- Two of these on a mower's front bumper hold the top link of a push blade between them.
- The bumper is a steel tube, 40 mm high and 20 deep, with 2 mm walls and 3 mm corner radii. Its front face is the datum.
- The link turns on a 10 mm pin, 18 mm ahead of that face and level with the tube's middle. Its eye is 30 mm wide.
- The lugs' middle planes stand 40 mm apart.
- Pushing loads the pair with 1,200 N at worst, 600 N each, along the direction of travel.
- It lives outdoors among mud and stones, and 1,000 are needed a year.

The lug has to bring a small force into a thin tube. A flat piece of 5 mm S235, laser-cut and welded on edge, does that without any bending. At 40 mm spacing the pair leaves 35 mm between faces, so the 30 mm eye has 2.5 mm on each side.

The tube's front is flat over 34 mm between its corner radii. I make the foot 32 mm wide, so it stands on the flat and the welds run along both of its long sides.

The hole is 11 mm for the 10 mm pin. With 600 N the pin presses at 600 / (10 × 5) = 12 MPa, and the section beside the hole carries 600 / (21 × 5) = 6 MPa. The lug ends 14 mm past the hole's centre, with 14 mm corner radii so that nothing sharp points forward. It is powder coated together with the bumper.

The part in CadQuery (millimetres):

```python
"""Clevis lug. It stands on the bumper's front face at z = 0, level with the tube's middle at y = 0; z points forward, y up, and the pin lies along x."""

import cadquery as cq

CLEAR = {3: 3.4, 4: 4.5, 5: 5.5, 6: 6.6, 8: 9, 10: 11, 12: 13}  # clearance holes
SIDE_T = 5
CLEVIS_L = 32
CLEVIS_H = 32

width = CLEVIS_H
height = CLEVIS_L
hole_z = CLEVIS_L - CLEVIS_H / 2 + 2
hole = CLEAR[10]
thickness = SIDE_T
corner = CLEVIS_H / 2 - 2

result = (
    cq.Workplane("XY")
    .box(thickness, width, height, centered=(True, True, False))
    .edges("|X and >Z")
    .fillet(corner)
    .faces(">X")
    .workplane(origin=(0, 0, hole_z))
    .hole(hole)
)
```
